- This is the lowest cross member of a small vertical slide that carries a syringe.
- Datum: the member's centre, x to the right.
- Above: two 20 x 20 uprights stand on its top face at x ±23. Each has an M5 thread, 16 mm deep, in its end, and is screwed from below.
- In front: a syringe seat with a flat back 106 mm wide and 20 mm high. It needs support over its whole width and is held by two M5 screws at x ±14.
- Nothing may stand out below.
- The slide passes fixed brackets 55 mm either side of the middle.
- Load: 20 N up or down at the needle, 36 mm ahead of the front face.
- Quantity: 20 a year.

The seat's back sets height and length: 20 mm of height, and 106 mm of length so that its outer ends are backed too. This leaves 2 mm to the brackets on each side.

A 20 x 20 T-slot profile in 6063-T6 fits. Its front slot takes the seat's two nuts without drilling, and lets them shift sideways to line up. The load is small: 20 N × 36 mm = 0.7 N m, or about 70 N at the screws with a 10 mm lever.

After sawing, two 5.5 mm holes are drilled at x ±23 and counterbored from below, 9 mm wide and 6 mm deep. The slot there is 5.9 mm deep, so the counterbore just passes its floor and gives the screw head a full, flat seat. The 5 mm head ends 1 mm inside the surface. An M5 x 25 screw then reaches 11 mm into the upright.

CAD program (FreeCAD, mm):

```python
"""Bottom bar. Origin at its centre; its length, the brief's x, lies along z here, and its underside faces +y."""

import FreeCAD as App
import Part
from FreeCAD import Vector

PY, PZ = Vector(0, 1, 0), Vector(0, 0, 1)
SIDES = (-1, 1)
CLEAR = {3: 3.4, 4: 4.5, 5: 5.5}
CELL, CELL_R, CORE_D = 20, 1.5, 4.2
HALF = CELL / 2
SLOT_MOUTH, SLOT_VEE, SLOT_LIP, SLOT_WIDE, SLOT_FLOOR, SLOT_DEEP = 6.2, 0.9, 1.8, 11, 6, 5.9
HEAD_HALF = 53  # half the width of the seat's back, and of this bar; it passes the fixed brackets
SLIDE_X = 23
LOW_BAR_L = 2 * HEAD_HALF
BAR_CBORE_D, BAR_CBORE = 9, 6


def mirrored(half):
    """A closed outline from its right half."""
    return half + [(-x, y) for x, y in reversed(half)]


def bore(origin, along, d, depth):
    """A flat-bottomed hole, as the cylinder to cut away."""
    return Part.makeCylinder(d / 2, depth, origin, along)


def profile(length):
    """A length of 20 x 20 (one cell), centred on the origin."""
    slant = (SLOT_WIDE - SLOT_FLOOR) / 2
    outline = mirrored([(SLOT_MOUTH / 2 + SLOT_VEE, HALF), (SLOT_MOUTH / 2, HALF - SLOT_VEE), (SLOT_MOUTH / 2, HALF - SLOT_LIP), (SLOT_WIDE / 2, HALF - SLOT_LIP),
                        (SLOT_WIDE / 2, HALF - SLOT_DEEP + slant), (SLOT_FLOOR / 2, HALF - SLOT_DEEP)])
    points = [Vector(x, y, -length / 2) for x, y in outline]
    slot = Part.Face(Part.makePolygon(points + points[:1])).extrude(PZ * length)

    bar = Part.makeBox(CELL, CELL, length, Vector(-HALF, -HALF, -length / 2))
    corners = [e for e in bar.Edges if e.BoundBox.ZLength > length / 2]
    bar = bar.makeFillet(CELL_R, corners)
    slots = [slot.rotated(Vector(0, 0, 0), PZ, turn) for turn in (0, 90, 180, 270)]
    core = Part.makeCylinder(CORE_D / 2, length, Vector(0, 0, -length / 2))
    return bar.cut(slots + [core])


length = LOW_BAR_L

part = profile(length)
for side in SIDES:
    part = part.cut(bore(Vector(0, HALF, side * SLIDE_X), -PY, CLEAR[5], CELL))
    part = part.cut(bore(Vector(0, HALF, side * SLIDE_X), -PY, BAR_CBORE_D, BAR_CBORE))

result = part.removeSplitter()
Part.show(result)
```
